- Cross board of the transport base under a three-panel indoor switchgear unit. Two per unit, one at the front row of foot holes and one at the rear: 1,200 a year.
- Datum: the unit's middle for x, the row of foot holes for y (positive to the rear).
- The panels' feet are 4 mm of sheet in all, with 10 mm holes at x = ±165, ±210 and ±540. They must be held down here.
- Below run three timber runners, 32 mm wide, at x = 0 and ±574.
- Neighbouring boards leave room from y = -58 to 88.
- The unit weighs up to 550 kg, shared by six boards: 900 N each. Of this, 300 N stands at each of x = ±187.5, the rest over the outer runners.
- During a crane lift the 15 kg base hangs from the panels by twelve such holes.
- Used for transport and in dry, dusty rooms.

The board has to carry the feet between runners and hold the screws that tie panels and base together. Planed pine sawn to 1,180 x 142 x 18 mm does both, and nails straight to the runners.

The worst bending is 300 N x 187.5 x 386.5 / 574 mm = 38 N m. Over 142 x 18² / 6 = 7,670 mm³ that is 5 MPa, which is low for pine.

Six 5.5 mm pilots take 8 mm coach screws. A 20 mm screw passes 4 mm of sheet and ends 2 mm above the board's underside. Hanging from twelve screws, the base pulls each with only 15 x 9.81 / 12 = 12 N.

The pilots lie 15 mm in front of the board's middle. That suits both rows, so front and rear boards are identical.

Four 2 mm pilots, 16 mm from the ends, keep the nails from splitting the wood there. The nail at the middle runner is far from any end and needs none.

CAD program (OpenSCAD, mm):

```openscad
// Anchor board. The origin is the middle of its underside, 15 mm behind the row of foot holes.

$fn = 96;

WIDTH = 375;
PANEL_X = [-WIDTH, 0, WIDTH];
BOARD_T = 18;
BOARD_L = 1180;
BOARD_W = 142;
FRONT_BOARD_W = 150;
BOARD_GAP = 2;
SKID_FRONT = -148;
BOARD_Y = SKID_FRONT + FRONT_BOARD_W + BOARD_GAP + BOARD_W / 2;
RUNNER_W = 32;
RUNNER_X = (BOARD_L - RUNNER_W) / 2;
NAIL_EDGE = 20;
NAIL_PILOT = 2;
PILOT_D = 5.5;
FOOT_X = 165;
ANCHOR_Y = 60;
eps = 0.01;

function both_sides(x, others) = [for (u = [-1, 1], v = others) [u * x, v]];

function end_nails(width) =
    both_sides(RUNNER_X, [NAIL_EDGE - width / 2, width / 2 - NAIL_EDGE]);

ANCHOR_PILOTS = [for (x = PANEL_X, u = [-1, 1]) [x + u * FOOT_X, ANCHOR_Y - BOARD_Y]];

module drill(points, d, depth) {
    for (p = points)
        translate([p[0], p[1], -eps])
            cylinder(d = d, h = depth + 2 * eps);
}

module deck_board(width = BOARD_W) {
    difference() {
        translate([-BOARD_L / 2, -width / 2, 0])
            cube([BOARD_L, width, BOARD_T]);
        drill(end_nails(width), NAIL_PILOT, BOARD_T);  // pilots keep the ends from splitting
    }
}

difference() {
    deck_board();
    drill(ANCHOR_PILOTS, PILOT_D, BOARD_T);  // pilots
}
```
